Inside a boat's sealed control box, three electronic units need one common carrier, from which either bare board can be taken out by itself. Coordinates are from the box's centre and outer underside.

- Box: four M3 bosses with their tops at z = 6, at x = -49 and 40, y = ±18. Sockets reach in to x = -71, and the opposite wall is at x = 78.6. Posts in the corners limit the width to ±105.
- Main board: 68 × 206 mm, centred at x = -20, with six M3 holes at ±29 and at -99, 0 and 99.
- Computer: four M2.5 holes, 49 × 58 mm apart, centred at (47, 66). It gives off 5 W.
- Autopilot: a closed case of 39 × 54 mm at (45, -55), fixed with foam tape.

Both bare boards have solder joints underneath. The boat shakes all day. Five sets a year.

One flat tray of 131 × 207 mm takes all three units side by side and stays clear of sockets, wall and corner posts. The floor is 2 mm thick; a rim 2.5 mm high round the edge stiffens it.

The two bare boards stand on ten round standoffs that rise 5 mm above the floor. That gives air to the solder joints and clears the heads of the tray's own screws, two of which lie under the main board. So the tray is screwed down first and the boards follow. The standoffs take brass inserts, M3 for the board and M2.5 for the computer, because boards come out more than once and threads cut in plastic wear.

Windows under the boards let air reach their undersides. The one under the autopilot is smaller than its case, which leaves a border for the tape.

PA12 printed from powder is tough enough for the shaking and needs no mould for five a year.

The model, in CadQuery:

```python
"""Board tray."""

import cadquery as cq

CLEAR = {2.5: 2.9, 3: 3.4, 4: 4.5, 5: 5.5}
TRAY_X, TRAY_LENGTH, TRAY_FOOT, TRAY_THICK, TRAY_RIM, BOX_BOSSES = 10.5, 131, 6, 2, 2.5, [(x, y) for x in (-49, 40) for y in (-18, 18)]
BOARD_X = -20
BOARD = (68, 206, 1.6)
STANDOFF_TOP = 13
BOARD_HOLES = [(x, y) for x in (-29, 29) for y in (-99, 0, 99)]
COMPUTER_AT, COMPUTER_HOLES, AUTOPILOT_AT = (47, 66), [(x, y) for x in (-24.5, 24.5) for y in (-29, 29)], (45, -55)  # Raspberry Pi, 58 x 49


def block(length, width, z0, z1, at, corner):
    return (
        cq.Workplane("XY", origin=(at[0], at[1], z0))
        .box(length, width, z1 - z0, centered=(True, True, False))
        .edges("|Z")
        .fillet(corner)
    )


def boss(d, z0, z1, at):
    return cq.Workplane("XY", origin=(0, 0, z0)).pushPoints(at).circle(d / 2).extrude(z1 - z0)


BOARD_SCREWS = [(BOARD_X + x, y) for x, y in BOARD_HOLES]
COMPUTER_SCREWS = [(COMPUTER_AT[0] + x, COMPUTER_AT[1] + y) for x, y in COMPUTER_HOLES]
TRAY_TOP_Z = TRAY_FOOT + TRAY_THICK

tray = block(TRAY_LENGTH, BOARD[1] + 1, TRAY_FOOT, TRAY_TOP_Z + TRAY_RIM, (TRAY_X, 0), 4)
tray = tray.cut(block(TRAY_LENGTH - 3, BOARD[1] - 2, TRAY_TOP_Z, TRAY_TOP_Z + TRAY_RIM, (TRAY_X, 0), 2.5))
for length, width, at in ((46, 84, (BOARD_X, -49)), (46, 84, (BOARD_X, 49)), (38, 60, COMPUTER_AT), (24, 36, AUTOPILOT_AT), (22, 44, (58, 0))):
    tray = tray.cut(block(length, width, TRAY_FOOT, TRAY_TOP_Z, at, 5))

result = (
    tray
    .union(boss(8, TRAY_FOOT, STANDOFF_TOP, BOARD_SCREWS))
    .union(boss(7, TRAY_FOOT, STANDOFF_TOP, COMPUTER_SCREWS))
    .cut(boss(4, TRAY_FOOT, STANDOFF_TOP, BOARD_SCREWS))
    .cut(boss(3.5, TRAY_FOOT, STANDOFF_TOP, COMPUTER_SCREWS))
    .cut(boss(CLEAR[3], TRAY_FOOT, TRAY_TOP_Z, BOX_BOSSES))
)
```
